This frame surrounds the mouth of a vacuum oven's chamber. The door seals on it, and hinges and latch hang from it. Datum: middle of the mouth, in the sealing face, seen from the front.
- Mouth 711 x 610 mm, corner radius 12.7 mm. The 2.66 mm chamber walls of stainless 304 meet the rear face gas-tight.
- The door plate, 802 x 699 mm, lands on the face. Its 6 mm rubber cord runs on a 762 x 660 mm line and is squeezed only 1.3 mm at first.
- Air presses the door on with 51 kN.
- Hinge blocks, 72 mm high: M8 screws 435.5 mm left, 251 and 307 mm above and below the middle.
- Latch block, 130 mm high: M8 screws 431 mm right, 55 mm above and below. It pulls outward with up to 4.2 kN.
- Screw pads: 38 mm wide, 20 mm high.
- Gussets on the chamber walls back it out to 402 mm, level with the hinges and 35 mm above and below the latch's middle.
- Up to 220 °C; the case is 963 mm wide inside.
- 150 a year.

A cord squeezed by 1.3 mm needs a flat face, yet the frame is welded to thin walls that pull it out of shape. So I laser-cut it from thicker 304 plate and mill the face after welding, down to 8 mm.

The frame measures 806 x 704 mm, so the whole door plate lands on it, and the seal line lies 22 mm inside its edge. Spread round the mouth, 51 kN is 19.3 N/mm. Even if all of it landed on the seal line, 24 mm out from the wall, bending would be 6 x 19.3 x 24 / 8² = 43 MPa on average.

Three ears belong to the same plate: two for the hinges, reaching 52.5 mm past the frame, and one for the latch, reaching 50 mm. Door loads thus go into the chamber. Beyond its gussets, the latch's pull bends the 160 mm high ear with 4200 x 29 x 6 / (160 x 8²) = 71 MPa, under the 82 MPa I allow for hot 304.

The six M8 threads get 8 / 1.25 = 6.4 turns. They lie outside the seal line, so they can run right through without leaking.

The model, in build123d:

```python
"""Chamber flange. The milled sealing face is on z = 0. Ears carry the hinges (at -x) and the latch."""

from build123d import *

def grid(xs, ys):
    return [(x, y) for x in xs for y in ys]


def pair(half):
    return (-half, half)


def row(pitch, count, middle=0):
    return [middle + pitch * (k - (count - 1) / 2) for k in range(count)]


AXIS_Z = 1193  # height of the mouth's middle above the floor
ROOM_W = 711
ROOM_H = 610
COVE = 12.7  # radius of the mouth's corners
FLANGE_W = 806
FLANGE_H = 704
FLANGE_T = 8
HINGE_X = 435.5
HINGE_SPAN = 558
HINGE_ZS = row(HINGE_SPAN, 2, AXIS_Z)
BLOCK_W = 38
HINGE_BLOCK_H = 72
HINGE_SCREW = 28
LATCH_X = -431
LATCH_BLOCK_H = 130
LATCH_SCREW = 55
BLOCK_SCREWS = [(HINGE_X, z + dz) for z in HINGE_ZS for dz in pair(HINGE_SCREW)] + grid((LATCH_X,), row(2 * LATCH_SCREW, 2, AXIS_Z))

with BuildPart() as frame:
    with BuildSketch() as outline:
        Rectangle(FLANGE_W, FLANGE_H)
        with Locations(*grid((15 - HINGE_X,), pair(HINGE_SPAN / 2))):
            Rectangle(BLOCK_W + 32, HINGE_BLOCK_H + 16)
        with Locations((-15 - LATCH_X, 0)):
            Rectangle(BLOCK_W + 36, LATCH_BLOCK_H + 30)
        fillet(outline.vertices(), 8)
        RectangleRounded(ROOM_W, ROOM_H, COVE, mode=Mode.SUBTRACT)
        with Locations(*[(-x, z - AXIS_Z) for x, z in BLOCK_SCREWS]):
            Circle(4, mode=Mode.SUBTRACT)
    extrude(amount=-FLANGE_T)

result = frame.part
```
